A pool wheelchair parks and stops on two of these discs, one on each drive axle. Taking the axle's centre as datum, the disc is centred on a spigot 33 mm across and 2 mm high, and lies on a flange 54 mm across with six M5 threads on a 44 mm circle. Two round pads, 18 mm across, squeeze it with up to 850 N at a radius of 60 mm, and the braking torque reaches 34 N·m. The caliper's bridge passes 74 mm from the centre. The disc is splashed with chlorinated water and must still grip when wet. The yearly need is 20.

The pads sweep from 51 to 69 mm radius, so a diameter of 140 mm covers them with 1 mm to spare and stays 4 mm inside the bridge.

Flat 420 stainless sheet, 1.9 mm thick, is laser cut. It can be hardened for wear, which 304 can't; in return it stains sooner in pool water. At 20 a year a cutting file is all the tooling it needs.

The 33.3 mm bore fits over the spigot, and six 5.5 mm holes take the screws. Six windows outside the flange save weight and leave spokes 13 mm wide. Each spoke takes 34 / 0.050 / 6 = 113 N with a lever of about 20 mm, which is 42 MPa.

Two rings of twelve 4 mm holes, at 56 and 64 mm radius, lie in the pads' track and give the water film somewhere to go.

The model, in CadQuery:

```python
"""Brake disc."""

from math import cos, radians, sin
import cadquery as cq

CLEAR = {4: 4.5, 5: 5.5, 6: 6.6, 8: 8.4}
DISC_D, DISC_T, DISC_PCD, DISC_BORE = 140, 1.9, 44, 33  # six-bolt disc standard
PAD_RADIUS = 60


def polar(radius, angle):
    return radius * cos(radians(angle)), radius * sin(radians(angle))


def ring(diameter, count, start=0):
    return [polar(diameter / 2, start + 360 * k / count) for k in range(count)]


disc = (
    cq.Workplane("XY")
    .circle(DISC_D / 2)
    .circle(DISC_BORE / 2 + 0.15)
    .pushPoints(ring(DISC_PCD, 6, 30))
    .circle(CLEAR[5] / 2)
    .pushPoints(ring(2 * PAD_RADIUS - 8, 12, 15) + ring(2 * PAD_RADIUS + 8, 12))
    .circle(2)
    .extrude(DISC_T)
)

window = (
    cq.Workplane("XY")
    .polyline([(29, -8), (46, -19), (46, 19), (29, 8)])
    .close()
    .extrude(DISC_T)
    .edges("|Z")
    .fillet(4)
)
for k in range(6):
    disc = disc.cut(window.rotate((0, 0, 0), (0, 0, 1), 60 * k))

result = disc
```
